Wiring on a gantry ends in a wall-hung steel box with a mouth of 120 × 240 mm. Its lid closes onto six posts with M4 threads, at ±51 mm across and at 0 and ±111 mm along from the centre, and presses a foam gasket 18 mm wide that runs round the edge. The lid also carries the emergency stop button: a 22 mm body with a 30 mm collar, 38 mm contact blocks behind it, and panels of up to 5 mm allowed. It needs an earth connection of its own by an M5 stud. Expect oil mist and firm blows on the button. Sixty a year.

Because the posts stop it at a set height, the lid can be a plain flat sheet with no folded edge. It is 1.9 mm DC01, cut to the box's own 120 × 240 mm, with 2 mm corners.

Six 4.5 mm holes take the M4 screws. No two neighbouring posts are more than 111 mm apart, so the sheet stays flat on the gasket between them.

The button has a 22.3 mm hole on the centre line, 65 mm above the middle. Its contact blocks then fit inside the gasket's 84 mm opening, and the lower half of the box stays free for wiring. The side posts are close enough to back up a blow.

A 5 mm hole lower down takes a self-clinching earth stud, which leaves no loose head outside. Zinc plating protects the sheet and still conducts, which paint would not.

The model, in CadQuery:

```python
"""Box lid."""

import cadquery as cq

CLEAR = {3: 3.4, 4: 4.5, 5: 5.5, 6: 6.6, 8: 9, 10: 11, 12: 13.5}
CORNER_R = 2  # handled corners of cut plates
BOX_W = 120
BOX_H = 240
BOX_T = 1.9
RIM_W = 18
LID_SCREWS = [(s * (BOX_W - RIM_W) / 2, k * (BOX_H - RIM_W) / 2) for s in (-1, 1) for k in (-1, 0, 1)]
BUTTON_Z, BUTTON_HOLE = 65, 22.3
STUD_D = 5
LID_EARTH = (20, -58)

lid = (
    cq.Workplane("XY")
    .rect(BOX_W, BOX_H)
    .extrude(BOX_T)
    .edges("|Z")
    .fillet(CORNER_R)
    .faces(">Z")
    .workplane(origin=(0, 0, BOX_T))
    .pushPoints(LID_SCREWS)
    .hole(CLEAR[4])
    .pushPoints([(0, BUTTON_Z)])
    .hole(BUTTON_HOLE)
    .pushPoints([LID_EARTH])
    .hole(STUD_D)
)

result = lid
```
